Behind the cutting field of a laser cutter, loaded pallets roll out over a strip of the bed where cables and hoses cross underneath, and this part keeps slag and small dropped pieces off those lines. Measured rearward from the field's edge, and upward from the floor, it can rest on a flat ledge from 0 to 30 mm and on a cross beam from 900 to 1,000 mm, both at a height of 510 mm; the bed ends at 1,116 mm, and the deck of a separate pallet stand follows at 1,118 mm with its top at 513 mm. The bed's legs leave 1,840 mm between them, pallet wheels reach down to 557 mm, and 100 are needed a year.

This is a cover that carries only what falls on it, so a flat sheet is enough: S235, 3 mm thick, laser-cut to 1,116 x 1,830 mm with no folds. It is welded to the ledge and the cross beam.

Lying on supports at 510 mm, the 3 mm sheet comes level with the stand's deck at 513 mm, so scrap can be swept across the 2 mm joint without meeting a step. It stops flush with the bed's end, and nothing sticks out when the stand is taken off. At each side 5 mm is left to the legs, so the sheet drops in without fitting.

The free span is 870 mm. As a simply supported strip it sags under its own weight by 5qL⁴/384EI = about 4 mm. That does no harm to a cover, so it needs no stiffening folds.

The model, in OpenSCAD:

```openscad
// Rear deck, drawn in the machine's frame: x runs forward, with the field's edge at x = DECK_END = 1300;
// y = 0 is the bed's centre line and z = 0 the floor.

$fn = 96;

BED_X0 = 200;
BED_IN = 920;
BED_END_T = 16;
CROSS_Z1 = 510;
FIELD_L = 3120;
PALLET_X = 2860;

DECK_END = PALLET_X - FIELD_L / 2;

module block(x0, x1, y0, y1, z0, z1) {
    translate([x0, y0, z0])
        cube([x1 - x0, y1 - y0, z1 - z0]);
}

block(BED_X0 - BED_END_T, DECK_END, 5 - BED_IN, BED_IN - 5, CROSS_Z1, CROSS_Z1 + 3);
```
